Inside a flooded toy fish this part keeps motor, gears and circuit dry, and holds two AAA cells (10.5 x 44.5 mm) side by side below them, reachable from underneath. From the tail hinge at half height (x forward, z up), the motor, 20 x 15 x 25 mm, has its axis at z = -2.1 and its shaft end, which faces the tail, at x = 45.9. Upright axes stand at x = 18, 26.7 and 34.7; the first shaft's foot is at z = -20.2, in a 5 mm bush below a clutch 6.2 mm across. The circuit board, 11.6 x 27.4 mm, lies flat with its middle at x = 78.1 and its underside at z = -8.6. Two cell contacts of 0.4 mm strip, 7 mm wide, reach it from the bay's front end by tags 1.4 mm wide; a third contact bridges the cells at the rear. A lid closes the top at z = -3. A door closes the cells at z = -21 on a 1.5 mm soft cord, held by a 7 mm wide tongue at x = 23, which pulls down with 23 N, and an M2.5 nut at x = 88.5. Body ribs leave 30.8 mm of width. It sees 2 m of pool water; 200,000 a year.

One moulding does both jobs, so no seam lies between the dry room and the battery bay. Only the contacts' two tags pass from one to the other, through holes that must be sealed with epoxy in the cups above them. I use ABS, which welds to a lid of the same plastic, with 1.4 mm outer walls. It's 30.6 mm wide at the rim.

The bay is 48.7 x 21.8 mm and only 7.9 mm deep, so the cells stand proud and come out easily. Round it runs a groove 1.9 mm wide and 1.12 mm deep, which squeezes the cord by 25 per cent. Twelve pairs of small ribs narrow it to 1.25 mm and hold the cord when the door is off.

The tongue hooks into a stirrup whose bar is 2 x 2.2 mm over a 7.4 mm window; 23 N bends it to about 15 MPa. The bar is bevelled 15° so the door can swing. The mould parts at the rim, with the dry room on the core and the bay in the cavity, and one slide forms the stirrup's window.

A toy with replaceable cells must be marked with their polarity, size and voltage, and a plain bay would show none of them. So the bay's roof has marks for each cell, sunk 0.2 mm, which leaves 1.2 mm there. They read from below: an outline of the cell at four fifths of its size, and in it a -, "AAA 1.5 V" and a +, in letters 3 mm high. The + of the cell on the fish's own right (y = -5.35) is at the front, that of the cell on its left (y = 5.35) at the rear.

The part in FreeCAD (millimetres):

```python
"""Housing."""

import math

import FreeCAD as App
import Part
from FreeCAD import Vector

DRAFT = 0.6  # ribs and hidden walls
BOSS_DRAFT, SHUT_DRAFT = 1.0, 3.5  # the latter at the stirrup's window, which a slide forms
RIB = 1.0  # at its tip
GAP = 0.1  # between mouldings that locate each other
LEAD = 0.3  # lead-in of bores and spigots
DOOR_SCREW_X = 88.5
DOOR_SCREW_D = 2.5
HOOK_Z = -25.4
HOOK_HALF = 3.5
HOOK_THICK = 1.6
STIRRUP_X, STIRRUP_HALF, STIRRUP_BAR = (22, 24), 5.5, 2.2  # on the housing: it takes the tongue and the gasket's push
HOOK_ANGLE = 15  # the door is hooked in this far open, with its rim clear of the gasket
CELL_L = 44.3
CELL_Y = 5.35
SLOT_LIP = 0.65
STRIP = 0.4
CONTACT_W = 7
TAG_HOLE, POT_D, POT_WALL, POT_DEEP = (1, 1.7), 2.6, 0.9, 1.5  # each contact's tag enters the dry room through a cup of epoxy
CELL_SPRING = dict(wire=0.4, outer=3.6, active_coils=4, free_length=5.6, fitted_length=3.6)
HOUSE_WALL, RIM_Z, FLOOR_Z, STEP_Z, SEAL_Z, CHANNEL_Z = 1.4, -3, -11.7, -15, -21, -18.6
HOUSE_DRAFT = 1.0  # outside
BAY_REAR, BAY_HALF, BAY_R, BAY_WALL = 28, 10.9, 2, 1.2
BAY_FRONT = BAY_REAR + CELL_L + CELL_SPRING["fitted_length"] + 2 * STRIP
BAY_ROOF = FLOOR_Z - HOUSE_WALL
SKIRT, HOUSE_FRONT, GEAR_ROOM_R, TOWER_R = 4.4, 86, 9.1, 4.4  # SKIRT: from the bay to the outside
GROOVE_W = 1.9
GROOVE_DEEP = 1.12
GASKET_OUT = BAY_WALL + GROOVE_W / 2
PINCH, PINCH_D, PINCH_PAIRS = 1.25, 1.0, (4, 2)  # pairs of ribs narrow the groove to this and hold the cord: along a side, along an end
MARK, MARK_DEEP, MARK_W, MARK_PITCH = "- AAA 1.5 V +", 0.2, 0.4, 2.5  # sunk into the bay's roof over each cell
MARK_CELL, MARK_PIP = (34.7, 8.4), (0.9, 3)  # the cell's outline round it, at four fifths of its size
# The letters' straight strokes, which need no font: x and y of both ends, from the letter's middle
STROKES = {" ": [], "-": [(-1.2, 0, 1.2, 0)], "+": [(-1.2, 0, 1.2, 0), (0, -1.2, 0, 1.2)], ".": [(0, -1.5, 0, -1)],
           "A": [(-0.8, -1.5, 0, 1.5), (0.8, -1.5, 0, 1.5), (-0.5, -0.6, 0.5, -0.6)], "V": [(-0.8, 1.5, 0, -1.5), (0.8, 1.5, 0, -1.5)],
           "1": [(0, -1.5, 0, 1.5), (-0.6, 0.8, 0, 1.25)],
           "5": [(-0.7, 1.3, 0.7, 1.3), (-0.5, 1.3, -0.5, 0.2), (-0.7, 0.2, 0.7, 0.2), (0.5, 0.2, 0.5, -1.3), (-0.7, -1.3, 0.7, -1.3)]}
WELL_R, WELL_FLOOR = 3.4, -18.3  # takes the clutch
NUT_AF, NUT_H, NUT_Z = 5, 2, -11.8  # ISO 4032, M2.5
BOARD_X = 78.1
BOARD_Z = -8.6
BOARD_L = 11.6
BOARD_W = 27.4
SIDE_LEDGE_X, FRONT_LEDGE_Y, LEDGE = 74, 5.5, 1.3  # four ribs under the board's edges
MODULE = 0.4
PINION_TEETH = 9
MIDDLE_TEETH = 31
OUTPUT_TEETH = 35
CRANK_X = 18
MESH_IN = 0.06  # the teeth push the gears apart through their bearings' play
MIDDLE_X = CRANK_X + MODULE * (PINION_TEETH + OUTPUT_TEETH) / 2 - MESH_IN
CROWN_X = MIDDLE_X + MODULE * (PINION_TEETH + MIDDLE_TEETH) / 2 - MESH_IN
MOTOR_X = 45.9
MOTOR_Z = -2.1
MOTOR_D = 20.1
MOTOR_FLATS = 15.1
MOTOR_L = 25
MOTOR_BOSS = 6.1
CRADLES = (50, 62)
CROWN_RING, CROWN_DEPTHS = (5.8, 6.8), (1.8, 2.65)  # radii of the teeth; their tips and roots below the motor's axis
CROWN_Z = (-8.6, -5.8, MOTOR_Z - CROWN_DEPTHS[1], -4.3)  # pinion's end, disc's two faces, hub's end
MIDDLE_Z = (-11.3, -8.1, -6.3)  # pinion's end, wheel's two faces
SHAFT_Z = (-20.2, 2.9)
END_D = 2
AXLE_D = 1.5
MIDDLE_AXLE_Z = -13.8
CROWN_AXLE_Z = FLOOR_Z
PLAY = 0.1
PRESS = 0.06
LIGHT_PRESS = 0.04
THRUST = 0.03
FOOT_BUSH_D = 5
BUSH_L = 1.5

UP, DOWN = Vector(0, 0, 1), Vector(0, 0, -1)


def lean(height, draft=DRAFT):
    return abs(height) * math.tan(math.radians(draft))


def post(tip, way, length, d, draft=DRAFT):
    """A round boss, d across at its tip, that widens along way toward its root."""
    return Part.makeCone(d / 2, d / 2 + lean(length, draft), length, Vector(*tip), way)


def rib(z, first, second, length, draft=DRAFT):
    """A rib whose tip spans first in x and second in y at z; it widens over length, upward or, if negative, downward."""
    (x0, x1), (y0, y1) = sorted(first), sorted(second)
    wires = []
    for height, g in ((z, 0), (z + length, lean(length, draft))):
        corners = [(x0 - g, y0 - g), (x1 + g, y0 - g), (x1 + g, y1 + g), (x0 - g, y1 + g), (x0 - g, y0 - g)]
        wires.append(Part.makePolygon([Vector(x, y, height) for x, y in corners]))
    return Part.makeLoft(wires, True, True)


def about(middle, width):
    return middle - width / 2, middle + width / 2


def bore(x, y, z0, z1, d):
    return Part.makeCylinder(d / 2, z1 - z0, Vector(x, y, z0))


def socket(x, y, mouth, end, d, lead=LEAD):
    """An upright bore from z = mouth to z = end, with a lead-in."""
    base, way = Vector(x, y, mouth), UP if end > mouth else DOWN
    return Part.makeCylinder(d / 2, abs(end - mouth), base, way).fuse(Part.makeCone(d / 2 + lead, d / 2, lead, base, way))


def join_arcs(arcs):
    """A closed wire of arcs, in order, and the straight lines between them."""
    edges = []
    for arc, following in zip(arcs, arcs[1:] + arcs[:1]):
        edges += [arc, Part.makeLine(arc.Vertexes[-1].Point, following.Vertexes[0].Point)]
    return Part.Wire(edges)


def bay_plan(z, grow, front=None, inward=0.0):
    """The battery bay's outline, grown all round; front moves its front end, inward then shrinks the whole."""
    rear, front = BAY_REAR - grow + inward, (front or BAY_FRONT + grow) - inward
    r = BAY_R + grow - inward
    y = BAY_HALF - BAY_R
    centres = [(front - r, y), (rear + r, y), (rear + r, -y), (front - r, -y)]
    return join_arcs([Part.makeCircle(r, Vector(cx, cy, z), UP, 90 * k, 90 * k + 90) for k, (cx, cy) in enumerate(centres)])


def bay_block(z0, z1, draft, grow, front=None):
    """A block on the bay's outline at z0, which narrows toward z1."""
    return Part.makeLoft([bay_plan(z0, grow, front), bay_plan(z1, grow, front, lean(z1 - z0, draft))], True, True)


def gear_room_plan(z, inward=0.0):
    r = GEAR_ROOM_R - inward
    return join_arcs([Part.makeCircle(r, Vector(CRANK_X + 16, 0, z), UP, -90, 90),
                      Part.makeCircle(r, Vector(CRANK_X, 0, z), UP, 90, 270)])


def gear_room_block(z0, z1, draft, inward=0.0):
    return Part.makeLoft([gear_room_plan(z0, inward), gear_room_plan(z1, inward + lean(z1 - z0, draft))], True, True)


def motor_seat(grow, x0, x1):
    """The can's section, from x0 to x1."""
    flats = MOTOR_FLATS + 2 * grow
    can = Part.makeCylinder(MOTOR_D / 2 + grow, x1 - x0, Vector(x0, 0, MOTOR_Z), Vector(1, 0, 0))
    return can.common(Part.makeBox(x1 - x0, 2 * MOTOR_D, flats, Vector(x0, -MOTOR_D, MOTOR_Z - flats / 2)))


def motor_cradle(tip_z, length, half):
    """Two saddles for the can and a plate at each of its ends; the housing has them below it, the lid above."""
    ends = (MOTOR_X - 0.15 - RIB / 2, MOTOR_X + MOTOR_L + 0.15 + RIB / 2)
    seat = motor_seat(GAP / 2, MOTOR_X, MOTOR_X + MOTOR_L)
    boss = Part.makeCylinder(MOTOR_BOSS / 2 + GAP / 2, MOTOR_L + 4 * RIB, Vector(ends[0] - RIB, 0, MOTOR_Z), Vector(1, 0, 0))
    saddles = [rib(tip_z, about(x, RIB), (-half, half), length).cut(seat) for x in CRADLES]
    plates = [rib(tip_z, about(x, RIB), about(0, MOTOR_BOSS + 3.4), length).cut(boss) for x in ends]
    return saddles + plates


def contact_slot(x, way, y, width):
    """A T-slot in an end wall of the bay, whose lips hold a contact's edges; way points into the bay."""
    back, lips, half = STRIP + 0.05, 2, width / 2
    wires = []
    for z, g in ((BAY_ROOF, 0), (SEAL_Z, lean(BAY_ROOF - SEAL_Z))):
        outline = [(-g, half + g), (back + g, half + g), (back + g, half - 0.8 + g), (lips + g, half - 0.8 + g)]
        points = [Vector(x + way * a, y + side * b, z) for side in (1, -1) for a, b in outline[::side]]
        wires.append(Part.makePolygon(points + points[:1]))
    return Part.makeLoft(wires, True, True)


def stirrup_window():
    """A slide forms it, and draws out astern."""
    window = rib(STIRRUP_X[1] + 0.2, about(0, 2 * HOOK_HALF + 0.4), (HOOK_Z, HOOK_Z + HOOK_THICK + 0.7), -31, SHUT_DRAFT)
    return window.rotated(Vector(0, 0, 0), Vector(1, 1, 1), 120)  # x to y, y to z, z to x


def gasket_groove():
    """Round the bay, with pairs of ribs that pinch the cord."""
    long, wide, middle = BAY_FRONT - BAY_REAR, 2 * BAY_HALF, (BAY_REAR + BAY_FRONT) / 2
    height = Vector(0, 0, GROOVE_DEEP)
    groove = Part.Face(bay_plan(SEAL_Z, BAY_WALL + GROOVE_W)).extrude(height)
    groove = groove.cut(Part.Face(bay_plan(SEAL_Z, BAY_WALL)).extrude(height))
    places = []
    for across_groove in about(2 * GASKET_OUT, 2 * (PINCH + PINCH_D)):
        for side in (1, -1):
            for k in range(PINCH_PAIRS[0]):
                along = (k - (PINCH_PAIRS[0] - 1) / 2) * long / PINCH_PAIRS[0]
                places.append((middle + along, side * (wide + across_groove) / 2))
            for k in range(PINCH_PAIRS[1]):
                along = (k - (PINCH_PAIRS[1] - 1) / 2) * wide / PINCH_PAIRS[1]
                places.append((middle + side * (long + across_groove) / 2, along))
    return groove.cut([bore(x, y, SEAL_Z, SEAL_Z + GROOVE_DEEP, PINCH_D) for x, y in places])


def tag_pot(y):
    """The cup on the bay's roof and the hole under it, about a contact's tag."""
    hole = Part.makeBox(TAG_HOLE[0], TAG_HOLE[1], HOUSE_WALL, Vector(BAY_FRONT - TAG_HOLE[0], y - TAG_HOLE[1] / 2, BAY_ROOF))
    return hole.fuse(bore(BAY_FRONT - TAG_HOLE[0] / 2, y, FLOOR_Z, FLOOR_Z + POT_DEEP, POT_D))


def cell_marks():
    """A cell's outline, its pip toward +x, and in it the poles, size and voltage."""
    def block(length, width, x=0.0, y=0.0, angle=0.0):
        box = Part.makeBox(length, width, 2 * MARK_DEEP, Vector(-length / 2, -width / 2, 0))
        return box.rotated(Vector(0, 0, 0), UP, angle).translated(Vector(x, y, 0))

    long, wide = MARK_CELL
    marks = block(long, wide).fuse(block(2 * MARK_PIP[0], MARK_PIP[1], long / 2))
    marks = marks.cut(block(long - 2 * MARK_W, wide - 2 * MARK_W))
    strokes = []
    for k, letter in enumerate(MARK):
        middle = (k - (len(MARK) - 1) / 2) * MARK_PITCH
        for x0, y0, x1, y1 in STROKES[letter]:
            strokes.append(block(math.hypot(x1 - x0, y1 - y0), MARK_W, middle + (x0 + x1) / 2, (y0 + y1) / 2,
                                 math.degrees(math.atan2(y1 - y0, x1 - x0))))
    return marks.fuse(strokes).removeSplitter()


step_floor, bay_deep, lips = STEP_Z + HOUSE_WALL, BAY_ROOF - SEAL_Z, STRIP + SLOT_LIP

room = bay_block(RIM_Z, step_floor, DRAFT, SKIRT - HOUSE_WALL, HOUSE_FRONT - HOUSE_WALL)
room = room.cut(post((DOOR_SCREW_X, 0, RIM_Z), DOWN, RIM_Z - STEP_Z, 2 * TOWER_R))
room = room.fuse(bay_block(step_floor, CHANNEL_Z, DRAFT, SKIRT - HOUSE_WALL - lean(step_floor - RIM_Z))).removeSplitter()
room = room.cut(bay_block(FLOOR_Z, CHANNEL_Z, -DRAFT, BAY_WALL))
room = room.fuse(gear_room_block(RIM_Z, FLOOR_Z, DRAFT, HOUSE_WALL))
room = room.fuse(post((CRANK_X, 0, WELL_FLOOR), UP, FLOOR_Z - WELL_FLOOR, 2 * WELL_R)).removeSplitter()

bay = bay_block(SEAL_Z, BAY_ROOF, DRAFT, lean(bay_deep))
for ends in ((BAY_REAR - 1, BAY_REAR + lips), (BAY_FRONT - lips, BAY_FRONT + 1)):
    bay = bay.cut(rib(SEAL_Z, ends, about(0, 3 * BAY_HALF), bay_deep))
bay = bay.cut(rib(BAY_ROOF - 2.4, (BAY_REAR + 8, BAY_FRONT - 8), about(0, 1.4), 3))
bay = bay.fuse(contact_slot(BAY_REAR, 1, 0, 2 * CELL_Y + CONTACT_W - PRESS))
for y in (-CELL_Y, CELL_Y):
    bay = bay.fuse(contact_slot(BAY_FRONT, -1, y, CONTACT_W - PRESS))
bay = bay.removeSplitter()

housing = bay_block(RIM_Z, STEP_Z, HOUSE_DRAFT, SKIRT, HOUSE_FRONT)
for solid in (
    bay_block(STEP_Z, SEAL_Z, HOUSE_DRAFT, SKIRT - lean(STEP_Z - RIM_Z, HOUSE_DRAFT)),
    gear_room_block(RIM_Z, BAY_ROOF, HOUSE_DRAFT),
    post((DOOR_SCREW_X, 0, STEP_Z), UP, RIM_Z - STEP_Z, 2 * (TOWER_R - lean(RIM_Z - STEP_Z))),
    post((CRANK_X, 0, WELL_FLOOR - BAY_WALL), UP, BAY_ROOF - WELL_FLOOR + BAY_WALL, 2 * (WELL_R + BAY_WALL), BOSS_DRAFT),
    post((CRANK_X, 0, SHAFT_Z[0] - HOUSE_WALL), UP, WELL_FLOOR - SHAFT_Z[0] + HOUSE_WALL, FOOT_BUSH_D + 2 * BAY_WALL, 2 * BOSS_DRAFT),
    rib(HOOK_Z - STIRRUP_BAR, STIRRUP_X, about(0, 2 * STIRRUP_HALF), BAY_ROOF - HOOK_Z + STIRRUP_BAR + 0.2),
):
    housing = housing.fuse(solid).removeSplitter()
housing = housing.cut(stirrup_window())
# a bevel on the bar lets the door swing
front, sole, side_y = STIRRUP_X[1] + GAP, HOOK_Z - STIRRUP_BAR, -STIRRUP_HALF - 1
bevel = Part.makePolygon([Vector(front, side_y, HOOK_Z), Vector(front - lean(STIRRUP_BAR, HOOK_ANGLE), side_y, sole),
                          Vector(front, side_y, sole), Vector(front, side_y, HOOK_Z)])
housing = housing.cut(Part.Face(bevel).extrude(Vector(0, 2 * (STIRRUP_HALF + 1), 0)))
housing = housing.cut(room)

# bosses of the axles, the motor's cradle, the board's ledges, the tags' cups
inside = [
    post((MIDDLE_X, 0, MIDDLE_Z[0] - GAP), DOWN, MIDDLE_Z[0] - CHANNEL_Z, 4),
    post((CROWN_X, 0, CROWN_Z[0] - THRUST), DOWN, CROWN_Z[0] - FLOOR_Z, 3.6),
    rib(CROWN_Z[1] - GAP, about(CROWN_X + CROWN_RING[0] - 0.3, RIB), about(0, 3), FLOOR_Z - CROWN_Z[1]),  # stops the crown from tilting
]
inside += motor_cradle(RIM_Z - 1.3, FLOOR_Z - RIM_Z + 1, BAY_HALF)
for side in (1, -1):
    edge, front = side * BOARD_W / 2, BOARD_X + BOARD_L / 2
    inside += [
        rib(BOARD_Z, about(SIDE_LEDGE_X, RIB), (side * (BAY_HALF + BAY_WALL - 0.2), edge + side * 0.6), CHANNEL_Z - BOARD_Z - 0.3),
        rib(BOARD_Z, (front - LEDGE, HOUSE_FRONT - 1), about(side * FRONT_LEDGE_Y, RIB), step_floor - BOARD_Z - 0.3),
        post((BAY_FRONT - TAG_HOLE[0] / 2, side * CELL_Y, FLOOR_Z + POT_DEEP), DOWN, FLOOR_Z + POT_DEEP - CHANNEL_Z + 0.3, POT_D + 2 * POT_WALL),
    ]
for solid in inside:
    housing = housing.fuse(solid)
housing = housing.removeSplitter()
housing = housing.cut(bore(CRANK_X, 0, SHAFT_Z[0] - 0.2, WELL_FLOOR, END_D + 0.6))
housing = housing.cut(socket(CRANK_X, 0, WELL_FLOOR, WELL_FLOOR - BUSH_L, FOOT_BUSH_D - LIGHT_PRESS))
housing = housing.cut(socket(MIDDLE_X, 0, MIDDLE_Z[0] - GAP, MIDDLE_AXLE_Z, AXLE_D + PLAY / 2))
housing = housing.cut(socket(CROWN_X, 0, CROWN_Z[0] - THRUST, CROWN_AXLE_Z, AXLE_D + PLAY / 2))

# battery bay with the cells' marks, the contacts' tags and the gasket's groove
housing = housing.cut(bay)
for side in (1, -1):  # read from below: the left cell's + is at the rear, the right one's at the front
    turn = App.Rotation(Vector(0, 1, 0) if side == 1 else Vector(1, 0, 0), 180)
    mark_floor = App.Placement(Vector((BAY_REAR + BAY_FRONT) / 2, side * CELL_Y, BAY_ROOF + MARK_DEEP), turn)
    housing = housing.cut(cell_marks().transformed(mark_floor.toMatrix()))
for y in (-CELL_Y, CELL_Y):
    housing = housing.cut(tag_pot(y))
housing = housing.cut(gasket_groove())

# tower for the door's nut: the screw's thread draws back into its floor
housing = housing.cut(post((DOOR_SCREW_X, 0, NUT_Z + NUT_H), UP, RIM_Z - NUT_Z, 6.1))
nut_r = (NUT_AF - PRESS) / 2 / math.cos(math.radians(30))
corners = [Vector(DOOR_SCREW_X + nut_r * math.cos(math.radians(a)), nut_r * math.sin(math.radians(a)), NUT_Z) for a in range(30, 390, 60)]
housing = housing.cut(Part.Face(Part.makePolygon(corners + corners[:1])).extrude(Vector(0, 0, NUT_H)))
housing = housing.cut(socket(DOOR_SCREW_X, 0, STEP_Z, NUT_Z, DOOR_SCREW_D + 0.3, 2 * LEAD))

result = housing.removeSplitter()
Part.show(result)
```
